Lid for a box of radio gear on a boat, opened by hand in the field and closed against rain and spray.

Datum: the box's flat top rim.

- The rim measures 136 x 230 mm outside, with 29 mm corners. The opening is 116 x 210 mm with 19 mm corners, and its wall runs 16 mm down, straight but for a 1 mm chamfer at the top, which leads the cord in.
- The seal is a 3 mm closed-cell foam cord, carried by the lid. It should be squeezed by about a third against the opening's wall.
- A sprung latch 124 mm long stands at the middle of each long side. Its hook has a flat underside 2.3 mm above the rim and reaches 2 mm in from the rim's outer edge.
- A thumb notch is sunk 2.5 mm into the rim, 4 mm beyond the end of one latch. It is 20 mm long and reaches 8 mm in from the rim's outer edge.
- Five a year, without a mould.

A seal squeezed sideways does not push the lid up, so the latches only have to keep it in place. The lid therefore has a skirt that goes 12 mm into the opening, with a groove round it for the cord. The groove's floor stands 2 mm from the wall, which squeezes the 3 mm cord by a third. The ribs above and below the groove clear the wall by 0.4 mm and keep the cord in line.

The top is a 128 x 222 mm plate, 4 mm thick at its edge, with a rounded upper rim. Along each long side a ledge 2 mm thick reaches out to the box's edge. The hooks catch 2 mm of it, with 0.3 mm of play above. The plate's edge juts 4 mm over the thumb notch, and the lid is lifted there.

Inside the skirt the plate is hollowed to 2 mm. PA12 sintered from powder forms the groove, an undercut, without a mould.

The part in build123d (millimetres):

```python
"""Box lid. z counts up from the box's underside, so the rim, the brief's datum, is at BOX_H."""

from build123d import *

LID_PLAY = 0.4


def pad(plane, across, along, through, radius=0, mode=Mode.ADD):
    """A rectangle between two pairs of limits on the plane, extruded between a third pair."""
    with BuildSketch(plane.offset(through[0])) as outline:
        with Locations((sum(across) / 2, sum(along) / 2)):
            Rectangle(abs(across[1] - across[0]), abs(along[1] - along[0]))
        if radius:
            fillet(outline.vertices(), radius)
    extrude(outline.sketch, amount=through[1] - through[0], dir=plane.z_dir, mode=mode)


BOX_RIM = (68, 115, 29)
BOX_H = 60
LID_T = 4
LID_INSET = 4
RIM_WALL = 10
SKIRT_Z = 48
CORD_ROOM = 2
CORD_Z = 55.5
LATCH_HALF = 62
LEDGE_T = 2


def rim(inset, heights, mode=Mode.ADD):
    x, y, radius = (size - inset for size in BOX_RIM)
    pad(Plane.XY, (-x, x), (-y, y), heights, radius, mode)


with BuildPart() as lid:
    rim(LID_INSET, (BOX_H, BOX_H + LID_T))
    fillet(lid.edges().group_by(Axis.Z)[-1], 1.8)
    pad(Plane.XY, (-BOX_RIM[0], BOX_RIM[0]), (-LATCH_HALF - 2, LATCH_HALF + 2), (BOX_H, BOX_H + LEDGE_T), 2)
    rim(RIM_WALL + CORD_ROOM, (SKIRT_Z, BOX_H))
    rim(RIM_WALL + LID_PLAY, (SKIRT_Z, CORD_Z - 2))
    rim(RIM_WALL + LID_PLAY, (CORD_Z + 2, BOX_H))
    rim(RIM_WALL + CORD_ROOM + 1.6, (SKIRT_Z, BOX_H + LID_T - 2), Mode.SUBTRACT)

result = lid.part
```
